Each of the two latches on a mist collector's lift-off door turns a pawl behind the edge of the door opening. The latch spindle is 8 mm thick with two flats 6.5 mm apart and carries an M8 nut on either side of the pawl; its axis is 22 mm inside the opening's edge. Behind that edge there is 24 mm up to the side wall. A keeper, an angle of 2 mm steel, lines this corner: the capped pawl bears on one leg, and the other lies on the wall. The pawl's end wears a bought rubber cap made for 20 × 4 mm flat bar, with 2 mm walls. The seal pushes back with about 75 N at each latch, and a tug at the shut door can add 100 N. Oil mist reaches the part. The yearly need is 600.

The rubber cap settles the section: 20 × 4 mm. I laser cut the pawl from 4 mm S235, tumble it so that the edges do not cut the rubber, and zinc plate it against the oily air.

It reaches 36 mm from the spindle's axis, so it passes the opening's edge by 14 mm. With the cap it ends at 38 mm, 8 mm short of the wall and 6 mm short of the keeper's leg on it. The other end extends 10 mm beyond the axis, and the corners are rounded to 6 mm.

The hole repeats the spindle's shape with 0.3 mm of play, 8.3 mm round and 6.8 mm across flats, so the spindle turns the pawl without a key. Across that hole 13.2 mm of steel is left. With the full 175 N at the very end, the stress is 175 × 36 / (13.2 × 16 / 6) = 179 MPa, below the 235 MPa yield.

CAD program (OpenSCAD, mm):

```openscad
// Latch pawl.

$fn = 96;

CORNER = 6;
SPINDLE_D = 8;
SPINDLE_FLATS = 6.5;
PAWL_REACH = 36;
PAWL_W = 20;
PAWL_T = 4;
eps = 0.01;

module double_d(d, flats) {
    intersection() {
        circle(d = d);
        square([flats, d + 2 * eps], center = true);
    }
}

module rounded_rectangle(w, h, r) {
    offset(r = r)
        square([w - 2 * r, h - 2 * r], center = true);
}

linear_extrude(height = PAWL_T)
    difference() {
        translate([0, (PAWL_REACH - PAWL_W / 2) / 2])
            rounded_rectangle(PAWL_W, PAWL_REACH + PAWL_W / 2, CORNER);
        double_d(SPINDLE_D + 0.3, SPINDLE_FLATS + 0.3);
    }
```
